Design the removable rear wall of a drone's body. It carries the petrol engine and shuts the tank bay ahead of it.

The datum is the engine's axis, x to port and z up. The wall sits in a recess 6 mm deep, about 210 mm wide, from z -63 to +78, with a rounded belly outline.

Threaded M4 seats in the body lie at (±20, 70) and (±54, -52). Those for the engine cowl, whose screws pass through the wall, are at (±48, 70) and (±28, -52). The engine stands on four M5 rubber mounts, 20 mm high, on a 70 mm square.

The throttle servo is a standard 40 × 20 mm size with 48 × 10 mm holes. Its shaft is at (-70, 42), its body pointing down. Pass a 5 mm fuel hose at (55, 39), generator wires at (-66, -28) and ignition leads at (77, 45).

The engine pushes forward with about 100 N and twists with 4 N m. Oil and fuel mist are present. Forty a year.

Everything on this wall is a hole in one plane, so a flat laser-cut plate does the job. I use 6 mm birch plywood, which fills the recess flush and is light for its bending stiffness. Varnish seals it against oil and fuel.

The outline follows the body's section with about 0.3 mm of play, so the wall lifts out with its engine still on it.

The loads are small. 100 N over four mounts is 25 N each, and 4 N m across the square's 99 mm diagonals is about 20 N at each mount.

Holes are 4.5 mm for the eight M4 screws and 5.5 mm for the M5 mounts. The fuel hose gets 9 mm, the generator wires 14 mm and the ignition leads 13 mm. The servo drops into a 40.6 × 20.6 mm window with four 3.2 mm holes, which are drilled in a jig after cutting.

Plywood chars and burns, so this wall is a partition and gives only brief protection in a fire.

The plate alone would not shut off the tank bay: there is a 2 mm gap all round the 5 mm fuel hose, more round the wires and 0.3 mm round the servo, where vapour could reach the hot engine and flame could reach the tank. So I close them with fluorosilicone sealant, which stands petrol and heat. The servo is set in a bead of it laid all round its window. Once the wall is in and the hose and wires are through, the three holes are filled from behind, with sealant worked in between the wires too. It must cure before the engine is first run, and the three fillings are cut out and renewed whenever the wall comes off.

The part in OpenSCAD (millimetres):

```openscad
// Firewall. Here x is to port and y up, with the engine's axis at x = 0, y = 328; z runs forward from the wall's rear face.

$fn = 96;

// The four corners of a rectangle on the centreline.
function grid(dx, dy, y = 0) = [for (j = [-1, 1], i = [1, -1]) [i * dx / 2, y + j * dy / 2]];

PLY = 6;
CLEAR_4 = 4.5;  // clearance holes
CLEAR_5 = 5.5;
// Each row: y, half width, bottom, top, power above, power below, height of the widest point
POD = [
    [-955, 0, 313, 313, 2, 2, 313],
    [-915, 33, 282, 346, 2, 2, 313],
    [-860, 51, 266, 364, 2, 2.1, 312],
    [-760, 73, 250, 389, 2, 2.2, 312],
    [-600, 99, 238, 417, 2, 2.4, 314],
    [-450, 113, 234, 431, 2, 2.6, 316],
    [-300, 121, 232, 439, 2, 3, 318],
    [-120, 122, 232, 450, 2.2, 3.4, 322],
    [0, 122, 237, 456, 2.8, 3.6, 326],
    [80, 119, 247, 449, 3, 3.6, 328],
    [166, 108, 262, 423, 3, 3.2, 330],
    [345, 0, 328, 328, 2, 2, 328]
];
FIREWALL_Y = 166;
FIREWALL_TOP = 406;
FIREWALL_INSET = 3;
FIREWALL_SCREWS = [[20, 398], [-20, 398], [54, 276], [-54, 276]];
COWL_SCREWS = [[48, 398], [-48, 398], [28, 276], [-28, 276]];
LINK = 70;
SERVO_HOLES = [for (p = grid(48, 10)) [10 + p[0], p[1]]];  // standard servo: 40 x 20 case, holes 48 x 10
ENGINE_Z = 328;
ENGINE_BOLTS = grid(70, 70);  // four M5 on a 70 square
THROTTLE_Z = 370;
FUEL_WAY = [55, 367];
GENERATOR_WAY = [-66, 300];
SPANS = 12;  // spline spans in each half of the outline
FACETS = 16;  // facets in each span

// Round holes in a sketch.
module pierce(d, spots) {
    for (p = spots) translate(p) circle(d = d);
}

// Rounded windows in a sketch.
module window(width, height, radius, spots) {
    for (p = spots)
        translate(p)
            offset(r = radius)
                square([width - 2 * radius, height - 2 * radius], center = true);
}

// A measure of length that spreads out near both ends, so that noses come out round.
function sweep_angle(rows, y) =
    acos(max(-1, min(1, 1 - 2 * (y - rows[0][0]) / (rows[len(rows) - 1][0] - rows[0][0]))));

function rate(rows, k) =
    (rows[k + 1] - rows[k]) / (sweep_angle(rows, rows[k + 1][0]) - sweep_angle(rows, rows[k][0]));

function slope(rows, k) =
    k == 0 ? rate(rows, 0) :
    k == len(rows) - 1 ? rate(rows, k - 1) :
    let (a = rate(rows, k - 1), b = rate(rows, k))
    [for (i = [0 : len(a) - 1]) a[i] * b[i] > 0 ? 2 * a[i] * b[i] / (a[i] + b[i]) : 0];

// The curve from a to b with slopes p and q, at t of the span h.
function hermite(a, b, p, q, h, t) =
    (1 + 2 * t) * pow(1 - t, 2) * a + t * pow(1 - t, 2) * h * p
    + t * t * (3 - 2 * t) * b + t * t * (t - 1) * h * q;

// The sizes at y, on curves that pass through the rows and never overshoot them.
function row_at(rows, y) =
    let (
        k = min(len([for (r = rows) if (r[0] <= y) 1]), len(rows) - 1) - 1,
        start = sweep_angle(rows, rows[k][0]),
        h = sweep_angle(rows, rows[k + 1][0]) - start,
        t = (sweep_angle(rows, y) - start) / h,
        row = hermite(rows[k], rows[k + 1], slope(rows, k), slope(rows, k + 1), h, t)
    )
    [for (i = [1 : 6]) row[i]];

function skin_point(sizes, degrees) =
    let (
        half = sizes[0], bottom = sizes[1], top = sizes[2],
        above = sizes[3], below = sizes[4], mid = sizes[5],
        c = cos(degrees), s = sin(degrees),
        high = s > 0 ? top - mid : bottom - mid,
        power = s > 0 ? 2 / above : 2 / below
    )
    [half * sign(c) * pow(abs(c), power), mid + high * pow(abs(s), power)];

// Tangents of the smooth spline through the points, with the first and last tangents given.
function eliminate(points, first, i) =
    i == 0 ? [0, first] :
    let (before = eliminate(points, first, i - 1), c = 1 / (4 - before[0]))
    [c, c * (3 * (points[i + 1] - points[i - 1]) - before[1])];

function tangent(points, first, last, i) =
    i == len(points) - 1 ? last :
    let (e = eliminate(points, first, i))
    e[1] - e[0] * tangent(points, first, last, i + 1);

// Half of the outline, from start degrees on, without its last point.
function half_outline(sizes, start, way) =
    let (
        fine = [for (k = [0 : 360]) skin_point(sizes, start + k / 2)],
        run = [for (i = 0, s = 0; i <= 360; i = i + 1, s = s + (i <= 360 ? norm(fine[i] - fine[i - 1]) : 0)) s],
        step = run[360] / SPANS,
        xs = [for (i = [0 : 360]) [run[i], fine[i][0]]],
        ys = [for (i = [0 : 360]) [run[i], fine[i][1]]],
        points = [for (k = [0 : SPANS])
            k == 0 ? fine[0] : k == SPANS ? fine[360] : [lookup(k * step, xs), lookup(k * step, ys)]],
        tangents = [for (k = [0 : SPANS]) tangent(points, [0, way * step], [0, -way * step], k)]
    )
    [for (k = [0 : SPANS - 1], j = [0 : FACETS - 1])
        hermite(points[k], points[k + 1], tangents[k], tangents[k + 1], 1, j / FACETS)];

// The section at y, flat in XY, that far inside the skin.
function outline(rows, y, inset = 0) =
    let (
        here = row_at(rows, y),
        before = row_at(rows, y - 0.1),
        after = row_at(rows, y + 0.1),
        ways = [-1, 1, -1, 0, 0, 0],
        sizes = [for (i = [0 : 5]) here[i] + ways[i] * inset * norm([1, (after[i] - before[i]) / 0.2])]
    )
    concat(half_outline(sizes, 0, 1), half_outline(sizes, 180, -1));

module firewall_face(inset, top) {
    difference() {
        polygon(outline(POD, FIREWALL_Y, inset));
        translate([-150, top]) square([300, 100]);
    }
}

// The opening and the holes for a standard servo, in a sketch.
module servo_cutout() {
    window(40.6, 20.6, 0.5, [[10, 0]]);
    pierce(3.2, SERVO_HOLES);
}

module firewall() {
    linear_extrude(height = PLY)
        difference() {
            firewall_face(FIREWALL_INSET, FIREWALL_TOP);
            pierce(CLEAR_4, concat(FIREWALL_SCREWS, COWL_SCREWS));
            pierce(CLEAR_5, [for (p = ENGINE_BOLTS) [p[0], ENGINE_Z + p[1]]]);
            // Fluorosilicone sealant fills the next three holes round the hose and wires, and beds the servo
            pierce(9, [FUEL_WAY]);
            pierce(14, [GENERATOR_WAY]);
            pierce(13, [[77, 373]]);  // ignition lead
            translate([-LINK, THROTTLE_Z]) rotate(-90) servo_cutout();
        }
}

firewall();
```
